Design the part that keeps two ball bearings, 26 mm outside, in a pocket on the underside of a clamp's crosshead. The pocket is as deep as the bearings, and four M4 threads surround it at (±14, ±14) from the axis. A lead screw with a 14 mm collar turns in the middle and must not touch. Normally it only bears the weight of the moving parts, but if the upper limit switch fails, the drive pulls the bearings down with 1930 N. It works indoors and dry, 200 a year.

The failed-switch case sizes it. Across the middle, half the force, 965 N, acts 7.5 mm from the axis and the screws hold at 14 mm, so the moment is 6.3 N m. A 42 mm square with a 21 mm hole leaves 21 mm of width; at 4 mm thick that is 56 mm³, and the stress is about 112 MPa, half the yield of S235.

The 21 mm hole overlaps the outer ring by 2.5 mm all round and clears the turning collar by 3.5 mm. The plate bears on the outer ring only.

It is flat, so a laser cuts it from plate in one go, with 4.5 mm holes for the M4 screws and 6 mm corners. It is then tumbled to take off the burr that would otherwise lie against the bearing, and zinc-plated.

The part in OpenSCAD (millimetres):

```openscad
// Retainer.

$fn = 96;

BEARING_SHOULDER = 21;
RETAINER = [42, 4];  // width, thickness
RETAINER_PITCH = 28;
CLEAR_M4 = 4.5;

eps = 0.01;

module grid(width, length) {
    for (x = [-1, 1], y = [-1, 1])
        translate([x * width / 2, y * length / 2, 0])
            children();
}

// A plate with round corners, standing on z = 0.
module slab(size, radius) {
    linear_extrude(size[2])
        offset(r = radius)
            square([size[0] - 2 * radius, size[1] - 2 * radius], center = true);
}

module hole(d) {
    translate([0, 0, -eps])
        cylinder(d = d, h = RETAINER[1] + 2 * eps);
}

module retainer() {
    difference() {
        slab([RETAINER[0], RETAINER[0], RETAINER[1]], 6);
        hole(BEARING_SHOULDER);
        grid(RETAINER_PITCH, RETAINER_PITCH)
            hole(CLEAR_M4);
    }
}

retainer();
```
